Distances run from the motor's mounting face, rearwards positive.
- Rotor shaft and output of a servo motor, up to 5000 rpm.
- Output end: tip at −40, 19 k6 over the first 35 mm; keyway 6 wide, 3.5 deep, 32 long, open at the tip; M6 thread, 16 deep.
- Front bearing: 20 mm bore, 7 to 22 mm, located both ways, the front by a 1.2 mm circlip.
- Rear bearing: 17 mm bore, 120 to 132 mm. Both inner rings tight.
- Rotor hubs and end rings: 24 mm bores, 31 to 117.2 mm, bonded, on a 6 × 6 × 80 key.
- Encoder: 1 in 3 taper, 8 mm at its mouth at 140 mm, drawn in by an M4 screw.
- Loads: 600 N sideways at −20 mm; 20.33 N m, reversing.
- 10,000 a year.

Reversing torque through keyways and grooves calls for a tough steel, so I turn it from quenched and tempered 42CrMo4, mill the keyways and grind the seats between centres, which keeps them on one axis.

The rear bearing carries 186 N, which bends the groove behind the front seat with 186 × 106 mm = 19.7 N m. On 19.5 mm diameter that is 27 MPa, far below what the steel stands.

A 28 mm collar from 22 to 31 mm stops the front bearing on one side and the rotor parts on the other. The bearing seats are 0.012 mm oversize for a tight fit. The hub seat is 23.97 mm, which leaves 0.03 mm for adhesive. Diameters step down towards the rear, so hubs and rear bearing go on from that end. Reliefs 2 mm wide let the grinding wheel run out at the shoulders.

CAD program (build123d, mm):

```python
"""Shaft."""

from math import pi, radians, tan
from build123d import *

LEAD_IN = 0.5
TAP_DRILL, RUN_OUT = {3: 2.5, 4: 3.3, 6: 5}, {3: 1.5, 4: 2.1, 6: 3}  # a blind hole is drilled three pitches past its thread
FRONT_SIZES = FRONT_BORE, FRONT_OD, FRONT_W, FRONT_LAND, FRONT_BALL = 20, 52, 15, 30.3, 9.5  # ISO 15 size 6304
REAR_SIZES = REAR_BORE, REAR_OD, REAR_W, REAR_LAND, REAR_BALL = 17, 40, 12, 24.4, 6.7  # ISO 15 size 6203
FRONT_BEARING_Z, REAR_BEARING_Z = 7, 120
BEARING_GRIP = 0.012
SHAFT_GROOVE_D = 19
SHAFT_GROOVE_W = 1.3
STACK_Z = 36
ROWS = 3
ROW_L = 25.4
HUB_BORE = 24
HUB_PLAY = 0.03
RING_T = 5
ROTOR_END = STACK_Z + ROWS * ROW_L
ROTOR_KEY_L = 80
SHAFT_D, SHAFT_L, SHAFT_STEP_Z, TIP_CHAMFER = 19, 40, -3, 0.8
KEY_W, KEYWAY_H, KEYWAY_L = 6, 3.5, 32  # DIN 6885
TIP_THREAD, TIP_THREAD_L, TIP_CENTRE_D = 6, 16, 9  # DIN 332 centre hole
RELIEF_W, RELIEF_H = 2, 0.25
COLLAR_D, REAR_COLLAR_D, TAIL_D, TAIL_Z = 28, 22, 14, 140
CONE_D, CONE_L, CONE_TAPER, TAIL_THREAD_L = 8, 7.5, 1 / 3, 19  # the encoder's 1 in 3 taper


def slope(angle, run):
    return run * tan(radians(angle))


def outline(corners, plane=Plane.XY):
    """A face through corners, each (u, v) or (u, v, radius)."""
    edges, spans = [], []
    for k, (u, v, *radius) in enumerate(corners):
        here = Vector(u, v)
        back, ahead = ((Vector(*c[:2]) - here).normalized() for c in (corners[k - 1], corners[(k + 1) % len(corners)]))
        half = radians(back.get_angle(ahead)) / 2
        cut = radius[0] / tan(half) if radius else 0
        spans.append((here + back * cut, here + (back + ahead).normalized() * cut * tan(pi / 4 - half / 2) if cut else None, here + ahead * cut))
    for (_, _, last), (start, middle, end) in zip(spans[-1:] + spans, spans):
        edges.append(Edge.make_line(last, start))
        if middle is not None:
            edges.append(Edge.make_three_point_arc(start, middle, end))
    face = Face(Wire(edges))
    return plane * (face if face.normal_at().Z > 0 else -face)


def half_section(corners):
    """A face to revolve about z, from (r, z) corners."""
    return outline(corners, Plane.XZ)


def tapped(d, length):
    """A blind tapped hole below z = 0, to be taken away."""
    core, depth = TAP_DRILL[d] / 2, length + RUN_OUT[d]
    with BuildPart() as hole:
        revolve(half_section([(0, 0), (d / 2, 0), (d / 2, -length), (core, -length), (core, -depth), (0, -depth - slope(20, core))]))
    return hole.part


def shaft_seats():
    """The ground seats, from the tip to the tail: diameter, start and end."""
    ring_z = STACK_Z - RING_T
    return [(SHAFT_D + BEARING_GRIP, -SHAFT_L, SHAFT_STEP_Z - RELIEF_W),
            (FRONT_BORE + BEARING_GRIP, SHAFT_STEP_Z, FRONT_BEARING_Z + FRONT_W - RELIEF_W),
            (HUB_BORE - HUB_PLAY, ring_z + RELIEF_W, ROTOR_END + RING_T + LEAD_IN),
            (REAR_BORE + BEARING_GRIP, REAR_BEARING_Z + RELIEF_W, REAR_BEARING_Z + REAR_W + LEAD_IN)]


def shaft_reliefs():
    """The grooves beside the ground shoulders, and the circlip's: diameter, start and end."""
    tip, front, hub, rear = shaft_seats()
    return [(SHAFT_D - 2 * RELIEF_H, tip[2], tip[2] + RELIEF_W),
            (SHAFT_GROOVE_D, FRONT_BEARING_Z - SHAFT_GROOVE_W, FRONT_BEARING_Z),
            (FRONT_BORE - 2 * RELIEF_H, front[2], front[2] + RELIEF_W),
            (HUB_BORE - 2 * RELIEF_H, hub[1] - RELIEF_W, hub[1]),
            (REAR_BORE - 2 * RELIEF_H, rear[1] - RELIEF_W, rear[1])]


def shaft_profile(stock=0):
    """(r, z) corners from the tip to the collar, and from the collar to the tail; stock lies on the seats."""
    (tip, _, _), (front, step, _), (hub, _, hub_end), (rear, _, rear_end) = [(d / 2 + stock, a, b) for d, a, b in shaft_seats()]
    collar, collar_z, ring_z, c = COLLAR_D / 2, FRONT_BEARING_Z + FRONT_W, STACK_Z - RING_T, LEAD_IN
    return ([(tip - TIP_CHAMFER - stock, -SHAFT_L), (tip, TIP_CHAMFER + stock - SHAFT_L), (tip, step), (front - 0.3 - stock, step), (front, step + 0.3 + stock),
             (front, collar_z), (collar - c, collar_z), (collar, collar_z + c)],
            [(collar, ring_z - c), (collar - c, ring_z), (hub, ring_z), (hub, hub_end - c - stock), (hub - c - stock, hub_end), (REAR_COLLAR_D / 2, hub_end),
             (REAR_COLLAR_D / 2, REAR_BEARING_Z), (rear, REAR_BEARING_Z), (rear, rear_end - c - stock), (rear - c - stock, rear_end), (TAIL_D / 2, rear_end),
             (TAIL_D / 2, TAIL_Z - c), (TAIL_D / 2 - c, TAIL_Z)])


front, rear = shaft_profile()
cone_floor, tip_hole, tail_hole = TAIL_Z - CONE_L, tapped(TIP_THREAD, TIP_THREAD_L), tapped(4, TAIL_THREAD_L)
with BuildPart() as shaft:
    revolve(half_section([(0, -SHAFT_L), *front, *rear, (CONE_D / 2, TAIL_Z), ((CONE_D - CONE_L * CONE_TAPER) / 2, cone_floor), (0, cone_floor)]))
    for d, start, end in shaft_reliefs():
        revolve(half_section([(d / 2, start), (COLLAR_D, start), (COLLAR_D, end), (d / 2, end)]), mode=Mode.SUBTRACT)
    with Locations(Plane.XY.offset(-SHAFT_L).reverse()):
        CounterSinkHole(TIP_THREAD / 2, TIP_CENTRE_D / 2, TIP_THREAD_L, 60)
        add(tip_hole, mode=Mode.SUBTRACT)
    with Locations((0, 0, TAIL_Z)):
        add(tail_hole, mode=Mode.SUBTRACT)
    for d, middle, length in ((SHAFT_D, -SHAFT_L, 2 * KEYWAY_L), (HUB_BORE, (STACK_Z + ROTOR_END) / 2, ROTOR_KEY_L)):
        with BuildSketch(Plane.XZ.offset(KEYWAY_H - d / 2)), Locations((0, middle)):
            SlotOverall(length, KEY_W, rotation=90)
        extrude(amount=-KEY_W, mode=Mode.SUBTRACT)

result = shaft.part
```
